Where a conveyor belt runs onto its drive roller, fingers can be drawn in between them. This part fills the wedge under the belt, from the end of the belt's bed to the roller.

Requirements, measured from the roller's axis:
- Roller 70 across; the belt, 200 wide, has its underside 35 above the axis.
- The bed ends 90 before the axis.
- The roller's end blocks have tongues 210 apart, which rise to 28 above the axis. Above them the gap is 220.
- Each tongue has two M6 screw places, 48 and 73 before the axis and 18 above it.
- No gap to the roller over 5 mm; no contact with roller or belt.
- Slotted shims of 0.5 to 1.5 are stocked.
- Dry indoor use, 12 a year.

A channel folded from 2 mm DC01 does this with two bends. Its top lies 2 mm under the belt and starts 1 mm from the bed. Flanges 26 deep carry the four screw holes.

Toward the roller only the flat top goes on. Its lower edge ends 22 mm before the axis and 31 mm above it: √(22² + 31²) = 38, so 3 mm from the roller. The flanges stop 38 mm before the axis, or they would meet the roller too. Past them the top widens to 218 and runs over the tongues, which covers the corners beside the belt as far as that edge.

The channel is 208 wide in a gap of 210. A press brake holds such a width to about half a millimetre, so a shim at each screw fills what is left, and tightening does not pull the flanges apart. Laser and brake need no tooling. Powder coat protects the plain steel.

CAD program (build123d, mm):

```python
"""Nip guard. Fills the wedge under the belt from the bed to the drive roller, whose axis is x = 0. Its top is z = 0; its flanges are shimmed to the head blocks' tongues."""

from math import sqrt
from build123d import *

GRID = 30
FOOT_BAR_Z = 113
LEG_Z, LEG_L = FOOT_BAR_Z + GRID / 2, 600
LENGTH, INSIDE_W = 1500, 220
RAIL_H = 70
RAIL_X1 = 680
RAIL_SLOT = 18
RAIL_IN = INSIDE_W / 2
AXIS_Z = LEG_Z + LEG_L + RAIL_H / 2
RAIL_TOP = AXIS_Z + RAIL_H / 2
UPPER_SLOT = AXIS_Z + RAIL_SLOT
NOSE_X = (LENGTH - RAIL_H) / 2
BED_X1 = 625
BED_RELIEF = 2
SHIM_T = 1
BED_W = INSIDE_W - 2 * SHIM_T
NIP_GAP, NIP_GUARD_T, NIP_GUARD_DROP, NIP_GUARD_FLANGE = 3, 2, 2, 26
TONGUE_T = 5
TONGUE_HOLES = (13, 38)
ROLLER_D = RAIL_H
CLEAR = {3: 3.4, 4: 4.5, 5: 5.5, 6: 6.6, 8: 9}
X = Vector(1, 0, 0)
Y = Vector(0, 1, 0)
BASE = (Align.CENTER, Align.CENTER, Align.MIN)


def rod(d, start, way, length, mode=Mode.ADD):
    with Locations(Plane(start, z_dir=way)):
        Cylinder(d / 2, length, align=BASE, mode=mode)


def bore(d, start, way, depth):
    rod(d, start, way, depth, Mode.SUBTRACT)


def block(xs, ys, zs, mode=Mode.ADD):
    with Locations((min(xs), min(ys), min(zs))):
        Box(*(abs(b - a) for a, b in (xs, ys, zs)), align=Align.MIN, mode=mode)


def about(size):
    return -size / 2, size / 2


def channel_section(width, depth, t):
    """Sheet folded to a U with an inside radius of t: its back on y = 0, its legs toward -y."""
    with BuildSketch() as section:
        with Locations((0, -depth)):
            RectangleRounded(width, 2 * depth, 2 * t)
            RectangleRounded(width - 2 * t, 2 * (depth - t), t, mode=Mode.SUBTRACT)
            Rectangle(width, depth, align=(Align.CENTER, Align.MAX), mode=Mode.SUBTRACT)
    return section.sketch


wide, clear = BED_W - 2 * TONGUE_T, ROLLER_D / 2 + NIP_GAP
start, tip = BED_X1 + 1 - NOSE_X, -sqrt(clear ** 2 - (ROLLER_D / 2 - NIP_GUARD_DROP - NIP_GUARD_T) ** 2)
with BuildPart() as guard:
    extrude(Plane.YZ.offset(start) * channel_section(wide, NIP_GUARD_FLANGE, NIP_GUARD_T), -clear - start, dir=X)
    block((-clear, tip), about(wide - 4 * NIP_GUARD_T), (-NIP_GUARD_T, 0))
    block((BED_RELIEF - clear, tip), about(BED_W), (-NIP_GUARD_T, 0))
    for x in TONGUE_HOLES:
        bore(CLEAR[6], (RAIL_X1 - NOSE_X - x, -RAIL_IN, UPPER_SLOT - RAIL_TOP + NIP_GUARD_DROP), Y, INSIDE_W)

result = guard.part
```
